The front panel of a robotic mower's shell, which also presents the charging contacts to the dock. Datum: ground under the rear axle; y rearward, z up, mm.

- Top cover: seam through (0,-351), (±72,-353), (±95,-422), (±105,-472), (±136,-484), (±146,-480), flush. Front bumper: seam at z 131. Lamp blanks and body: seam at each end, from (±146,-480) toward (±148,-545).
- Body ledge beneath: 4.2 screws from below at (±60,-376,203), (±84,-468,156).
- Two contact holders, one each side, bring live faces to x ±62.6, y -457, z 211. The skin round there lies near z 185. Each holder has a tab 2.8 thick, whose 4.2 screw comes from below at (±35,-473,195). Each contact has a blade 6.3 wide, which runs inward to x ±36.6 at y -457, z 207, where its wire plugs on.
- Dock contacts press inward, 10 N a side.
- No screws visible from above; sun, rain, knocks.
- 60,000 a year.

The contacts must sit about 26 above the skin, so the panel rises into a hollow tower between them. Its sides lean 6.5° and its front 10°, which frees it from the mould and lets it blend into the nose. Its top falls toward the front and sheds rain. A shallow scoop shapes the tower's front.

The whole panel is one ASA moulding with a 2.8 wall, coloured through, so scratches hardly show. Six bosses hang from its underside, four for the body's ledge and two for the holders. Every screw comes from below, so none shows outside. But the bosses' walls are about 2.8 thick at their roots, as thick as the panel itself, where some 60% of it (1.7) is usual, so sink marks can show above them. Before the mould is made, a groove 0.8 deep must be added in the panel's underside round each root, to keep them faint.

The upper edges of the tower are cut away on both sides, so that each holder's tab can reach in under the roof to its boss, and the contact's blade to its wire. The panel stands back 0.4 from its seam line with the top cover. That leaves room for shrinkage and heat without the edges touching.

The part in FreeCAD (millimetres):

```python
"""Nose panel."""

import math
import FreeCAD as App
import Part
from FreeCAD import Vector

DRAFT = 1.0         # degrees, on moulded walls
SLIGHT = 0.5        # in bores
PILOT = 3.3         # for 4.2 screws in plastic
BOSS = 8.4


def lean(height, angle=DRAFT):
    return abs(height) * math.tan(math.radians(angle))


def polar(r, angle):
    return r * math.cos(math.radians(angle)), r * math.sin(math.radians(angle))


def unit(v):
    return Vector(v).normalize()


def both(half):
    """A whole outline from the corners of its +x half."""
    return [*half, *[(-p[0], *p[1:]) for p in reversed(half) if p[0]]]


def pairs(places):
    """Each place and its twin across the middle."""
    return [(side * p[0], *p[1:]) for p in places for side in ((1, -1) if p[0] else (1,))]


def oblong(w, h, r=0, x=0, y=0):
    return [(x + i * w / 2, y + j * h / 2, r) for i, j in ((1, -1), (1, 1), (-1, 1), (-1, -1))]


def outline(corners, z=0.0, grow=0.0):
    """A wire at height z through corners (x, y) or (x, y, radius), grown all round by grow."""
    spots = [Vector(c[0], c[1], z) for c in corners]
    ways = [(b - a) for a, b in zip(spots, spots[1:] + spots[:1])]
    sense = math.copysign(1, sum(p.cross(w).z for p, w in zip(spots, ways)))
    bends = []
    for k, p in enumerate(spots):
        u, v = unit(ways[k - 1]), unit(ways[k])
        turn = math.atan2(u.cross(v).z, u.dot(v))
        if abs(turn) < 1e-4:
            continue
        p = p + Vector(u.y + v.y, -u.x - v.x, 0) * (sense * grow / (1 + u.dot(v)))
        slant, r = abs(math.tan(turn / 2)), corners[k][2] if len(corners[k]) > 2 else 0
        if r:
            r = max(min(r, 0.47 * min(ways[k - 1].Length, ways[k].Length) / slant) + grow * sense * math.copysign(1, turn), 0.3)
            middle = p + unit(v - u) * (r * (1 / math.cos(turn / 2) - 1))
            bends.append((p - u * (r * slant), middle, p + v * (r * slant)))
        else:
            bends.append((p,))
    edges = []
    for bend, following in zip(bends, bends[1:] + bends[:1]):
        if len(bend) > 1:
            edges.append(Part.Arc(*bend).toShape())
        edges.append(Part.makeLine(bend[-1], following[0]))
    return Part.Wire(edges)


def stacked(*levels, on=App.Placement()):
    """A ruled loft through levels (corners, height, grow)."""
    solid = Part.makeLoft([outline(*level) for level in levels], True, True)
    solid.Placement = on
    return solid


def block(corners, z0, z1, grow=0.0, draft=DRAFT, on=App.Placement()):
    """An outline drawn out from z0 to z1, narrowing by its draft."""
    if not draft:
        solid = Part.Face(outline(corners, z0, grow)).extrude(Vector(0, 0, z1 - z0))
        solid.Placement = on
        return solid
    return stacked((corners, z0, grow), (corners, z1, grow - lean(z1 - z0, draft)), on=on)


def peg(d, z0, z1, draft=DRAFT, at=(0, 0)):
    """A round boss or hole of diameter d at z0, narrowing toward z1."""
    return Part.makeCone(d / 2, d / 2 - lean(z1 - z0, draft), z1 - z0, Vector(at[0], at[1], z0))


def spline(poles):
    """A cubic wire with evenly spaced knots, from its first pole to its last."""
    spans = len(poles) - 3
    curve = Part.BSplineCurve()
    curve.buildFromPolesMultsKnots(poles, [4] + [1] * (spans - 1) + [4], [float(k) for k in range(spans + 1)], False, 3)
    return Part.Wire([curve.toShape()])


def halves(wires):
    """The smooth face through wires, and its twin across the middle."""
    half = Part.makeLoft(wires, False, False, False, 8).Faces[0]
    return [half, half.mirror(Vector(0, 0, 0), Vector(1, 0, 0))]


def enclosed(faces):
    """The solid within faces."""
    shell = Part.makeCompound(faces)
    shell.sewShape()
    solid = Part.makeSolid(shell)
    if not solid.isValid():
        solid.fix(1e-7, 1e-7, 1e-7)
    return solid


SIDE = App.Placement(Vector(0, 0, 0), App.Rotation(Vector(1, 1, 1), 120))     # sketches in (y, z), drawn out along x
WALL = 2.8          # shell and covers
HEM_Z = 30          # the skin's lines start here, under all its edges
CROWN = 0.0006      # the back drops by CROWN x^2 to each side
BACK = [(-560, 113), (-425, 204), (-330, 236), (-200, 255), (-70, 258), (70, 248), (220, 225)]   # y, z along the middle
LINES = [
    (0, (0, -528), (0, -525, 108), (0, -519, 128), (0, -518, 141), (0, -497), (0, -485), (0, -475), (0, -467), (0, -460), -445),
    (0, (90, -519), (88, -516, 107), (86, -510, 128), (85, -509, 142), (73, -487), (56, -479), (42, -471), (31, -465), (22, -458), -441),
    (0, (181, -488), (178, -485, 106), (175, -478, 128), (173, -476, 145), (158, -460, 172), (124, -450, 186), (88, -444), (62, -442), (45, -440), -430),
    (0, (244, -439), (241, -436, 103), (235, -430, 124), (228, -426, 147), (208, -418, 173), (174, -410, 194), (120, -403, 208), (84, -402), (64, -402), -402),
    (0, (266, -379), (264, -378, 99), (258, -375, 120), (245, -373, 151), (226, -369, 170), (197, -363, 197), (140, -358, 218), (100, -356, 220), (87, -356), -356),
    (0, (271, -316), (268, -316, 94), (263, -315, 109), (249, -314, 158), (231, -314, 171), (206, -311, 200), (156, -308, 221), (115, -308, 217), (97, -306), -306),
    (5, (271, -258), (267, -258, 90), (256, -259, 102), (244, -263, 163), (223, -269, 175), (203, -271, 199), (169, -269, 217), (135, -263, 210), (104, -262), -262),
    (5, (266, -182), (261, -188, 98), (195, -203, 113), (190, -203, 181), (176, -204, 194), (170, -208, 199), (164, -211, 202), (157, -213, 205), (108, -214), -214),
    (4, (215, -146), (208, -154, 108), (192, -171, 118), (187, -171, 189), (172, -173, 204), (164, -174, 210), (156, -175, 216), (146, -176, 224), (112, -176), -176),
    (5, (197, -140), (195, -140, 109), (193, -139, 121), (188, -136, 200), (173, -137, 216), (162, -138, 224), (150, -137, 233), (137, -137, 239), (113, -137), -137),
    (0, (228, -108), None, None, (221, -103, 226), (204, -103, 242), (187, -103, 251), (163, -103, 259), (137, -103, 241), (113, -103), -103),
    (5, (269, -61), None, None, (261, -55, 258), (243, -55, 270), (218, -56, 276), (183, -56, 278), (136, -56, 240), (112, -56), -56),
    (0, (270, 0), None, None, (263, 0, 260), (245, 0, 272), (219, 0, 278), (182, 0, 280), (132, 0, 239), (111, 0), 0),
    (4, (266, 57), None, None, (259, 54, 253), (242, 52, 266), (214, 54, 274), (177, 56, 273), (127, 54, 237), (109, 54), 54),
    (0, (216, 128), None, None, (210, 123, 211), (200, 103, 255), (183, 101, 261), (160, 100, 258), (120, 100, 236), (104, 100), 96),
    (0, (170, 179), None, None, (165, 173, 203), (153, 138, 250), (143, 136, 250), (130, 133, 244), (110, 134, 233), (96, 130), 118),
    (5, (117, 213), None, None, (112, 206, 200), (96, 180), (88, 174), (80, 169), (70, 164), (58, 158), 132),
    (0, (61, 220), None, None, (58, 214, 200), (50, 189), (45, 183), (40, 177), (34, 171), (28, 165), 140),
    (0, (0, 222), None, None, (0, 216, 200), (0, 191), (0, 185), (0, 179), (0, 173), (0, 166), 144),
]
BLENDS = [0, 4, 5, 4, 4, 0, 0, 9, 6, 0, 0]   # width of each line's blend; 0 is a flowing line


def back_z(x, y):
    """Height of the back, on a smooth curve through BACK."""
    k = min(max(sum(b[0] < y for b in BACK) - 1, 0), len(BACK) - 2)
    rate = [(b[1] - a[1]) / (b[0] - a[0]) for a, b in zip(BACK, BACK[1:])]
    slope = [rate[0], *((p + q) / 2 for p, q in zip(rate, rate[1:])), rate[-1]]
    (y0, z0), (y1, z1) = BACK[k], BACK[k + 1]
    return hermite(z0, slope[k] * (y1 - y0), z1, slope[k + 1] * (y1 - y0), (y - y0) / (y1 - y0)) - CROWN * x * x


def hermite(a, da, b, db, t):
    return a * ((1 + 2 * t) * (1 - t) ** 2) + da * (t * (1 - t) ** 2) + b * (t * t * (3 - 2 * t)) + db * (t * t * (t - 1))


def on_back(x, y):
    return Vector(x, y, back_z(x, y))


def padded(rows):
    """The rows with their mirrored neighbours across the middle."""
    return [[Vector(-p.x, p.y, p.z) for p in rows[1]], *rows, [Vector(-p.x, p.y, p.z) for p in rows[-2]]]


def skin_net():
    """The lines as a net, three rows to a station."""
    rows = []
    for _, hem, *lines, middle in LINES:
        hem, edge = Vector(hem[0], hem[1], HEM_Z), lines[-1]
        wall = [hem + (Vector(*lines[2]) - hem) * f for f in (0.4, 0.55)]
        row = [wall[k] if p is None else Vector(*p) if len(p) == 3 else on_back(*p) for k, p in enumerate(lines)]
        rows.append([hem, *row, Vector(edge[0] / 2, (edge[1] + middle) / 2, 0), Vector(0, middle, 0)])
    rows, net = padded(rows), []

    def way(i, j, side):
        before, after = rows[i][j] - rows[i - 1][j], rows[i + 1][j] - rows[i][j]
        smooth = unit(before) * after.Length + unit(after) * before.Length
        return unit((before, after)[side] if j < LINES[i - 1][0] or smooth.Length < 1e-6 else smooth)

    for i in range(1, len(LINES)):
        for t in (0, 1 / 3, 2 / 3):
            net.append([hermite(a, way(i, j, 1) * (b - a).Length, b, way(i + 1, j, 0) * (b - a).Length, t) for j, (a, b) in enumerate(zip(rows[i], rows[i + 1]))])
    net.append(rows[-2])
    return [[*r[:8], on_back(r[8].x, r[8].y), Vector(r[9].x, r[9].y, back_z(0, r[9].y)), on_back(0, r[10].y)] for r in net]


def inset(net, depth):
    """The net moved inward by depth, mitred at its creases."""
    rows, moved = padded(net), []
    for before, row, after in zip(rows, rows[1:], rows[2:]):
        moved.append([])
        for j, p in enumerate(row):
            sides = [unit((after[j] - before[j]).cross(row[k + 1] - row[k])) for k in (j - 1, j) if 0 <= k < len(row) - 1] if j < len(row) - 2 else []
            sides = sides or [unit(Vector(0, back_z(0, p.y - 1) - back_z(0, p.y + 1), 2))]
            normal = (sides[0] + sides[-1]) * (1 / (1 + sides[0].dot(sides[-1])))
            moved[-1].append(p - Vector(normal.x, normal.y, normal.z if j else 0) * depth)
    return moved


def meridian(row, blends):
    """One section from the hem to the middle: straight between creases, blended at them."""
    poles = []
    for j, (p, r) in enumerate(zip(row, blends)):
        poles += [p + (row[k] - p) * min(r / (row[k] - p).Length, 1 / 3) if k != j else p for k in (j - 1, j, j + 1)] if r else [p]
    return poles


def skin(depth=0.0):
    """The solid under the skin, or under a surface that lies depth inside it."""
    net = padded([meridian(row, BLENDS) for row in inset(skin_net(), depth)])
    rows = [[(a + b * 4 + c) * (1 / 6) for a, b, c in zip(*net[k:k + 3])] for k in range(len(net) - 2)]
    sides = halves([spline(row) for row in rows])
    floor = Part.Face(Part.Wire([min(side.Edges, key=lambda e: e.BoundBox.ZMax) for side in sides]))
    return enclosed([*sides, floor])


SKIN = skin()

SEAM = 0.4          # each panel stands back from its seam by this
NOSE_SEAM = [(0, -351), (72, -353, 12), (95, -422, 200), (105, -472, 3), (136, -484)]
NOSE_CORNER = [(146, -480), (148, -545), (0, -545)]
NOSE = both([*NOSE_SEAM, *NOSE_CORNER])
HEM = 47
BUMPER_SEAM = [(-322, HEM - 8), (-329, 60, 20), (-357, 95, 60), (-374, 117, 5), (-445, 119, 8), (-458, 129, 8), (-560, 131)]
NOSE_SEATS = pairs([(60, -376, 203), (84, -468, 156)])
TOWER = (58.5, -509, -356)     # half its width and its front, at the foot; its rear
TOWER_FOOT, TOWER_CORNER = 145, 13
TOWER_LEAN, TOWER_EDGE, TOWER_BLEND = (6.5, 10), (7, 17), (9, 3.5)     # at its sides and at its front
TOWER_TOP, TOWER_UP = Vector(0, -430, 218), unit(Vector(0, -0.115, 1))
SCOOP = both([(27, 175, 7), (33, 225)])
HOLDER_AT = (35, -473, 195)     # the holder's screw


def upright(corners, grow=0.0, z0=HEM_Z - 5):
    return block(corners, z0, 300, grow, 0)


def bosses(seats):
    return [peg(BOSS, z, 295, -0.6, (x, y)).cut(peg(PILOT, z, z + 40, SLIGHT, (x, y))) for x, y, z in seats]


def skin_z(x, y):
    line = Part.makeLine(Vector(x, y, 0), Vector(x, y, 400))
    return max(v.Z for v in SKIN.common(line).Vertexes)


def tower_rim(k, side, front, r):
    """Station k round half the tower, from its front to its rear, so far out at the side and the front."""
    w, f = TOWER[0] + side, TOWER[1] - front
    if k <= 6:
        return (w - r) * k / 6, f
    if k <= 10:
        x, y = polar(r, 22.5 * (k - 10))
        return w - r + x, f + r + y
    return w, f + r + (TOWER[2] - f - r) * (k - 10) / 18


def tower(depth):
    """The charging tower with its blend into the nose, or what lies depth inside it."""
    roof, meridians = TOWER_TOP - TOWER_UP * depth, []

    def top_z(y):
        return roof.z - (y - roof.y) * TOWER_UP.y / TOWER_UP.z

    for k in range(29):
        def at(z, out=(0, 0), r=TOWER_CORNER):
            return Vector(*tower_rim(k, *[o - depth - (z - TOWER_FOOT) * lean(1, a) for o, a in zip(out, TOWER_LEAN)], r - depth / 2), z)

        x, y = tower_rim(k, 0, 0, TOWER_CORNER)
        top, front = top_z(y + 6 * (k < 14)), min(max((10 - k) / 4, 0), 1)
        high = max(top - skin_z(x, y) + depth, 8)
        foot, edge = top - high, min(TOWER_EDGE[0] + (TOWER_EDGE[1] - TOWER_EDGE[0]) * front - depth, high / 2)
        toe = at(foot, TOWER_BLEND, TOWER_CORNER + 4)
        toe.z = min(skin_z(toe.x, toe.y) - depth * 1.3, foot) - 1.5
        crest = [at(top), at(top, [depth - e for e in TOWER_EDGE], TOWER_CORNER - 3)]
        poles = [Vector(toe.x, toe.y, 122 + depth), toe - Vector(0, 0, 8), toe, toe, at(foot + 0.5), at(foot + min(9, high / 3)), at(top - edge), *[Vector(p.x, p.y, top_z(p.y)) for p in crest]]
        meridians.append(spline(poles))
    sides = halves(meridians)
    rims = [[min(side.Edges, key=key) for side in sides] for key in (lambda e: e.BoundBox.ZMax, lambda e: -e.BoundBox.ZMin, lambda e: -e.BoundBox.YMin)]
    low, high = [Part.makeLine(*[max(e.Vertexes, key=lambda v: v.Y).Point for e in rim]) for rim in rims[:2]]
    ends = ([low], [high], [low, high])
    return enclosed([*sides, *[Part.Face(Part.Wire([rim[0], end[0], rim[1], *end[1:]])) for rim, end in zip(rims, ends)]])


def scoop(depth):
    """The shallow recess in the tower's front, which runs out over its edge."""
    face = App.Placement(Vector(0, TOWER[1] + depth - 1.2, TOWER_FOOT), App.Rotation(Vector(1, 0, 0), 90 - (TOWER_LEAN[1] + 2)))
    face = face * App.Placement(Vector(0, -TOWER_FOOT, 0), App.Rotation())
    floor = [(-506, 150), (-493.5, 211.4, 17), (-460, 215.4), (-460, 150)]
    walls = [(SCOOP, z, depth * 0.6 + grow) for z, grow in ((-18, -2.5), (-3, -2), (2.5, 3.5))]
    return stacked(*walls, on=face).cut(block(floor, -50, 50, -depth, 0, SIDE))


nose_outside = tower(0).cut(scoop(0)).fuse(SKIN)
nose_outside = nose_outside.cut([block(oblong(20, 30, 2, x, -467), HOLDER_AT[2] - 1, 230, 0, -DRAFT) for x in (57, -57)])

room = tower(WALL).cut(scoop(WALL)).fuse(skin(WALL))
room = room.cut(bosses(NOSE_SEATS + pairs([(*HOLDER_AT[:2], HOLDER_AT[2] + WALL)])))

nose = upright(NOSE, -SEAM, BUMPER_SEAM[-1][1]).common(nose_outside).cut(room)

result = nose.removeSplitter()
Part.show(result)
```
